- Short axle on one arm of a robot's leg fork; it carries the side of a joint that has no motor.
- Datum: joint axis, z = 0 on the fork arm's inner face, positive toward the housing.
- Fork arm: 10.2 mm recess, 1 mm deep, with an M3 threaded insert behind it.
- Thin ball bearing, already pressed into the housing: bore 17 mm, z = 0.4 to 4.4. Its inner ring is 18.8 mm outside; shields and outer ring lie beyond.
- A servo case closes the housing at z = 5.8.
- The fork is pushed on sideways by hand. No pressing force may pass through the balls.
- Load about 7 N radially; swings through 180 degrees.
- 18 a year, used indoors.

Because the fork goes on by hand, the journal must slip and not press. I turn it to 16.97 mm, 0.03 mm under the bore, with a 0.4 mm chamfer to find the ring. That tolerance and the 18 a year point to a lathe, and 6061 aluminium is ample for 7 N.

A flange 0.4 mm thick sets the gap between fork and housing. At 18.6 mm it touches only the inner ring. The journal ends at z = 4.2, inside the bearing and 1.6 mm short of the servo.

A 10 mm register, 1 mm high, centres the axle in the fork's recess. One M3 button screw holds it. Its head lies in a 12 mm cup on a 2.5 mm floor, so nothing stands out beyond the journal. The cup leaves a 2.5 mm wall.

The part in CadQuery (millimetres):

```python
"""Stub axle."""

import cadquery as cq

CLEAR_30 = 3.3
LEAD_IN = 0.4
RING_Y = 18.4
RING_LIP = 1
THIN_BORE = 17
THIN_W = 4
FORK_IN = 23.8
STUB_FLANGE_D, STUB_BORE, STUB_FLOOR, STUB_REGISTER_D, STUB_REGISTER_H = 18.6, 12, 2.5, 10, 1
STUB_FLANGE_T = FORK_IN - RING_Y - RING_LIP - THIN_W
STUB_PLAY = 0.03  # the stub slips into its bearing by hand, so that no pressing force goes through the balls
STUB_D, STUB_TIP = THIN_BORE - STUB_PLAY, STUB_FLANGE_T + THIN_W - 0.2


def stub_profile():
    """The stub axle's (r, z), with z = 0 on the fork's inner face and +z toward the servo."""
    journal, tip = STUB_D / 2, STUB_TIP
    floor = STUB_FLOOR - STUB_REGISTER_H
    outside = [(STUB_REGISTER_D / 2, -STUB_REGISTER_H), (STUB_REGISTER_D / 2, 0), (STUB_FLANGE_D / 2, 0), (STUB_FLANGE_D / 2, STUB_FLANGE_T), (journal, STUB_FLANGE_T), (journal, tip - LEAD_IN), (journal - LEAD_IN, tip)]
    return outside + [(STUB_BORE / 2, tip), (STUB_BORE / 2, floor), (CLEAR_30 / 2, floor), (CLEAR_30 / 2, -STUB_REGISTER_H)]


stub = cq.Workplane("XZ").polyline(stub_profile()).close().revolve(360, (0, 0, 0), (0, 1, 0))

result = stub
```
